Keep fingers and feet away from the blades of a robotic mower, at the sides and behind, while clippings still get out. The front stays open for the grass. Coordinates: ground under the drive axle, y rearward, z up.

- Blades sweep a radius of 85 mm about y 110, at any height from 20 to 50 mm.
- They hang under a disc of 70 mm radius, whose outer part reaches 10.7 mm above them. Its motor comes down through a well in the floor, 96 mm across, about the same centre.
- Chassis floor: flat at z 66 as far as y 172, then rising to z 110 at y 192. Screw bosses for 4.2 mm screws at (±105, 80) and (±95, 154.5). Fingers mustn't get in where the floor rises.
- Wheels: inner faces at x ±145. The castor sweeps everything behind y 235.
- Ground clearance: at least 22 mm.
- It must survive 40 N sideways on its lower edge, from roots and kicks, also in frost.
- Annual quantity 30,000. It should come off for cleaning.

A closed wall would trap wet grass, so the back is a comb. Eighteen gaps, 6 mm wide and 30 mm high, let clippings out. Wider ones wouldn't keep a fingertip far enough off: for slots over 6 and up to 8 mm, ISO 13857 asks for 20 mm to the danger, and the blades pass 12 mm behind the wall's outer face, 8 mm too near. For 6 mm, 10 mm is enough. That holds from the age of 14; a small child's finger still gets in, so the manual must keep children off the lawn while it mows. The flanks beside the wheels are plain wall. The inside lies at 94 mm radius, 9 mm beyond the blades, and the lower edge at z 25. When the blades are set below that, they run under the edge, which is the price of ground clearance. At any setting, fingers fit through the 25 mm under the edge and can reach the blades, and narrower gaps don't help there. So a warning on the mower and in the manual must say to keep hands and feet away, and to stop the blades before reaching underneath.

A tooth alone is too weak: 40 N, 30 mm below the top of the gaps, gives 1,200 N mm on about 11.8 x 3.4 mm, or 53 MPa, twice what PP stands. So each tooth has a gusset behind it that widens toward the flange, which brings the stress down to about 12 MPa.

The flange is 3 mm thick and lies flat on the floor with four screws. Behind y 162 it continues inward as a roof, where the floor rises away. The roof reaches 18 mm over the disc, and clears it by 2.3 mm at the greatest cutting height. So to come off for cleaning, the guard first slides 35 mm back, with the castor turned to the rear, and then down. The PP must be an impact copolymer, which stays tough in frost; plain homopolymer turns brittle at about 0 °C, and a kick could break it. Wet grass hardly sticks to PP. Everything tapers downward from the flat top, so a two-part mould is enough.

The model, in CadQuery:

```python
"""Blade guard."""

import math
import cadquery as cq

DRAFT = 1.0
BOSS_DRAFT = 0.6
TAPPING = {2.2: (4.2, 1.8, 1.7, 2.5, 5.0), 2.9: (5.5, 2.4, 2.3, 3.3, 6.4), 3.5: (6.6, 2.9, 2.8, 4.0, 7.4), 4.2: (8.0, 3.5, 3.3, 4.7, 8.8), 4.8: (9.1, 4.0, 3.8, 5.4, 10.0)}


def slope(angle):
    return math.tan(math.radians(angle))


def both(points):
    """Places on both sides of the centre line."""
    return [(side * x, *rest) for x, *rest in points for side in ((1, -1) if x else (1,))]


def pad(width, length, radius, root, tip):
    """A rounded block with that size at height root, narrowing toward height tip."""
    shrink = abs(tip - root) * slope(DRAFT)
    base = cq.Sketch().rect(width, length).vertices().fillet(radius)
    end = cq.Sketch().rect(width - 2 * shrink, length - 2 * shrink).vertices().fillet(radius - shrink)
    return (
        cq.Workplane("XY", origin=(0, 0, root))
        .placeSketch(base, end.moved(cq.Location((0, 0, tip - root))))
        .loft(ruled=True)
    )


FLOOR_Z = 66
CHASSIS_SCREW = 4.2
DISC_Y = 110
WELL_D = 96
GUARD_SCREWS = both([(105, 80), (95, 154.5)])
GUARD_R, GUARD_Z, GUARD_FRONT, GUARD_BRIM, GUARD_THICK = 94, 25, 40, 18, 3
GUARD_PITCH, GUARD_SLOT = 10, (6, 30)  # degrees from tooth to tooth; width and height of the gaps that let the clippings out; if wider, a fingertip could reach the blades


def guard_outline(radius, front, z):
    return (
        cq.Workplane("XY", origin=(0, 0, z))
        .moveTo(radius, DISC_Y)
        .lineTo(radius, front)
        .lineTo(-radius, front)
        .lineTo(-radius, DISC_Y)
        .threePointArc((0, DISC_Y + radius), (radius, DISC_Y))
        .close()
        .val()
    )


def drafted(radius, front, root, tip, draft=DRAFT):
    """The guard's outline at height root, narrowing toward height tip."""
    shrink = abs(tip - root) * slope(draft)
    wires = [guard_outline(radius, front, root), guard_outline(radius - shrink, front + shrink, tip)]
    return cq.Workplane(obj=cq.Solid.makeLoft(wires, True))


def make_blade_guard():
    """A comb round the flanks and the back of the disc, from wheel to wheel, that keeps feet and fingers from the blades. It is roofed where the floor rises."""
    under, (width, height) = FLOOR_Z - GUARD_THICK, GUARD_SLOT

    gusset = cq.Solid.makeLoft([
        cq.Wire.makePolygon(
            [(GUARD_R + 1.5, -t, z), (GUARD_R + reach, -t, z), (GUARD_R + reach, t, z), (GUARD_R + 1.5, t, z)],
            close=True,
        )
        for z, reach, t in ((under + 1, GUARD_BRIM - 2, 1.3), (GUARD_Z, 5, 0.9))
    ])
    gap = pad(12, width, 1, GUARD_Z - 1, GUARD_Z + height).translate((GUARD_R + 2, 0, 0)).val()
    hole_r = TAPPING[CHASSIS_SCREW][3] / 2
    screw_hole = cq.Solid.makeCone(hole_r, hole_r - GUARD_THICK * slope(BOSS_DRAFT), GUARD_THICK)

    def turned(y, angle):
        return cq.Location((0, y, 0), (0, 0, 1), angle)

    gussets = [gusset.moved(turned(DISC_Y, angle)) for angle in range(0, 181, GUARD_PITCH)]
    gussets += [gusset.moved(turned(y, angle)) for y in (48, 68, 92) for angle in (0, 180)]
    gaps = [gap.moved(turned(DISC_Y, angle + GUARD_PITCH / 2)) for angle in range(0, 180, GUARD_PITCH)]
    screw_holes = [screw_hole.moved(cq.Location((x, y, under))) for x, y in GUARD_SCREWS]

    skirt = drafted(GUARD_R + 3.7, GUARD_FRONT + 2, under + 1, GUARD_Z).cut(
        drafted(GUARD_R, 0, under + 1, GUARD_Z, draft=-DRAFT)
    )
    roof = drafted(GUARD_R + GUARD_BRIM, GUARD_FRONT, FLOOR_Z, under).cut(
        pad(2 * GUARD_R - 6, WELL_D + 68, 40, under, FLOOR_Z).translate((0, DISC_Y - 30, 0))
    )
    return (
        skirt.union(roof)
        .union(cq.Workplane("XY").newObject(gussets))
        .cut(cq.Workplane("XY").newObject(gaps))
        .cut(cq.Workplane("XY").newObject(screw_holes))
    )


result = make_blade_guard()
```
